Inside a 36 kV socket, current has to pass from a round contact to a conductor at the side. Distances are from the contact's axis, heights from the seat.

- The seat is two metal inserts: M16 on the axis and M12 at 45 mm.
- The contact's flat foot, 48 mm across, is clamped on the opposite face by the M16 screw.
- The way out is a passage 99 mm wide at its narrowest, from 14 mm below the seat to 28 mm above it, between 78 and 138 mm. The piece goes in through it.
- The outgoing conductor is 80 mm wide, with four M12 bolts at 225 and 265 mm, 20 mm to each side of the centreline.
- No metal beyond 290 mm, to keep clear of the next phase.
- 1,250 A continuous, 25 kA for 3 s, in still air. Avoid corona.
- Yearly need: 6,000.

I use flat copper bar, 80 × 10 mm, the width of the conductor it meets. Its section of 778 mm² carries 1.6 A/mm². Across two terminal holes 508 mm² remain, or 2.5 A/mm² at worst; 25 kA for 3 s heats that by about 45 K.

Stock with half-round edges gives smooth sides without machining, which keeps corona down. After sawing, the ends are milled to the same round edge, with corners of 20 mm radius. All holes are drilled and lightly countersunk on both faces, so no burr holds the joints apart. Silver plating keeps the contact faces from oxidising.

The bar stays straight: seat and terminal share one face, and it slides through the passage with over 9 mm free at each side. It runs from 30 mm behind the axis, just enough flat for the contact's foot, to 285 mm, 20 mm past the outer bolts. The holes are 17 mm for the M16 and 13.5 mm for the M12 screws.

CAD program (build123d, mm):

```python
"""Branch bar."""

from build123d import *

BAR_SCREW_X = 45
CHAMFER = 0.5
M16_CLEAR = 17
M12_CLEAR = 13.5
BAR_W, BAR_T, BAR_CORNER_R = 80, 10, 20  # all edges are half round, against corona
BAR_START_X, BAR_END_X = -30, 285  # from the contact's axis; ends 5 short of the limit of 290
PAD_HOLES = [(BAR_END_X - back, y) for back in (20, 60) for y in (-20, 20)]  # bar end 80
BAR_HOLES = [(0, 0, M16_CLEAR), (BAR_SCREW_X, 0, M12_CLEAR), *((x, y, M12_CLEAR) for x, y in PAD_HOLES)]

with BuildPart() as bar:
    with BuildSketch() as flat, Locations(((BAR_START_X + BAR_END_X) / 2, 0)):
        RectangleRounded(BAR_END_X - BAR_START_X - BAR_T, BAR_W - BAR_T, BAR_CORNER_R - BAR_T / 2)
    extrude(amount=BAR_T)
    with BuildSketch(Plane.YZ):
        with BuildLine():
            edge = CenterArc(((BAR_W - BAR_T) / 2, BAR_T / 2), BAR_T / 2, -90, 180)
            Line(edge @ 1, edge @ 0)
        make_face()
    sweep(path=flat.sketch.wire())
    for x, y, d in BAR_HOLES:
        with Locations(Pos(x, y, BAR_T), Pos(x, y, 0) * Rot(180, 0, 0)):
            CounterSinkHole(d / 2, d / 2 + CHAMFER, BAR_T, 90)

result = bar.part
```
